Design the wheel of a compound gear in a steering servo. It takes 0.56 N m at stall from a small pinion and passes it to a larger one on its own axis.

Datum: the wheel's axis, z 0 at its underside.

- Driving pinion: 10 teeth, module 0.4, shift +0.4, axis 9.0 away, teeth from z -1.6 to 2.2. Reduction 3.5 to 1.
- Carried pinion: 10 teeth, module 0.5, shift +0.4. From z 0 to 2.2 its tips are ground to 5.4; its roots are 4.15. The wheel must run true on it and never slip.
- The output shaft's hub, 6.6 across, turns 10.75 away.
- The output gear's face lies at z -0.4, the housing's ceiling at z 2.5.
- Greased, reversing, up to 226 rpm.
- Quantity: 20,000 a year.

The 3.5 reduction gives 35 teeth. With a shift of -0.4 they keep the 9.0 distance, and the tip circle is 14.48. Its radius of 7.24 passes the output hub with 0.21 to spare; unshifted teeth would reach 7.4 and leave 0.05.

Stall puts 0.56 / 0.007 = 80 N on the teeth, so the wheel is 16MnCr5, turned, hobbed and carburised. Its 2.2 width uses the whole seat on the pinion.

A plain press fit on a 5.4 seat could slip, so the hole is broached to the pinion's own tooth form. It is 0.01 tight on the ground tips alone, and they centre the wheel. The flanks have 0.01 of play and the roots 0.05, so they can't fight the tips for position. Retaining compound fills these gaps, and the teeth carry the torque.

The model, in FreeCAD:

```python
"""Third wheel."""

import FreeCAD as App
import Part
from FreeCAD import Vector
from math import acos, cos, pi, radians, sin, tan


class Gear:
    def __init__(self, module, teeth, shift, width, thin):
        self.module = module
        self.teeth = teeth
        self.shift = shift
        self.width = width
        self.thin = thin


WHEEL_3 = Gear(0.4, 35, -0.4, 2.2, 0.01)
PINION_3 = Gear(0.5, 10, 0.4, 6.25, 0.01)
PRESSURE_ANGLE = 20
LIGHT_PRESS = 0.01
FLANK_PLAY, ROOT_PLAY = 0.01, 0.05  # of a pinion in its wheel, which is tight on the ground tips alone
Z = Vector(0, 0, 1)


def polar(r, angle):
    return Vector(r * cos(angle), r * sin(angle), 0)


def tip_d(gear):
    return gear.module * (gear.teeth + 2 + 2 * gear.shift)


def root_d(gear):
    return gear.module * (gear.teeth - 2.5 + 2 * gear.shift)


def spigot_d(pinion):
    """A pinion's tips are turned down to this where it enters its wheel."""
    return tip_d(pinion) - 2 * pinion.module


def blank(gear, d, height):
    """A cylinder with its seam in the first tooth gap of the gear."""
    return Part.makeCylinder(d / 2, height).rotated(Vector(), Z, 180 / gear.teeth)


def tooth_gaps(gear, height, wider=0):
    """The involute gaps of a gear that has a tooth on +X."""
    alpha = radians(PRESSURE_ANGLE)
    base, root, tip = gear.module * gear.teeth / 2 * cos(alpha), root_d(gear) / 2, tip_d(gear) / 2 + 0.05 * gear.module
    half = (pi / 2 + 2 * gear.shift * tan(alpha) - (gear.thin - wider) / gear.module) / gear.teeth + tan(alpha) - alpha
    pitch = 2 * pi / gear.teeth
    # the flanks start at the base circle and run straight down to the root
    flank = [(base, half)]
    flank += [(r, half - tan(acos(base / r)) + acos(base / r)) for r in (base + (tip - base) * k for k in (0.4, 1))]
    near, far = [polar(r, a) for r, a in flank], [polar(r, pitch - a) for r, a in flank]
    foot = polar(root, half), polar(root, pitch - half)
    peak = polar(tip + gear.module, pitch / 2)
    outline = Part.Wire([
        Part.LineSegment(foot[0], near[0]).toShape(),
        Part.Arc(*near).toShape(),
        Part.LineSegment(near[-1], peak).toShape(),
        Part.LineSegment(peak, far[-1]).toShape(),
        Part.Arc(far[2], far[1], far[0]).toShape(),
        Part.LineSegment(far[0], foot[1]).toShape(),
        Part.Arc(foot[1], polar(root, pitch / 2), foot[0]).toShape(),
    ])
    gap = Part.Face(outline).extrude(Z * height)
    return [gap.rotated(Vector(), Z, 360 / gear.teeth * i) for i in range(gear.teeth)]


def socket(pinion, height):
    """The toothed hole of a wheel: tight on the tips of its pinion's spigot, clear of flanks and roots."""
    hole = blank(pinion, spigot_d(pinion) - LIGHT_PRESS, height)
    hole = hole.cut(tooth_gaps(pinion, height, FLANK_PLAY))
    return hole.fuse(Part.makeCylinder(root_d(pinion) / 2 + ROOT_PLAY, height))


gear = WHEEL_3
its_pinion = PINION_3

wheel = blank(gear, tip_d(gear), gear.width)
wheel = wheel.cut(tooth_gaps(gear, gear.width))
wheel = wheel.cut(socket(its_pinion, gear.width))

result = wheel
Part.show(result)
```
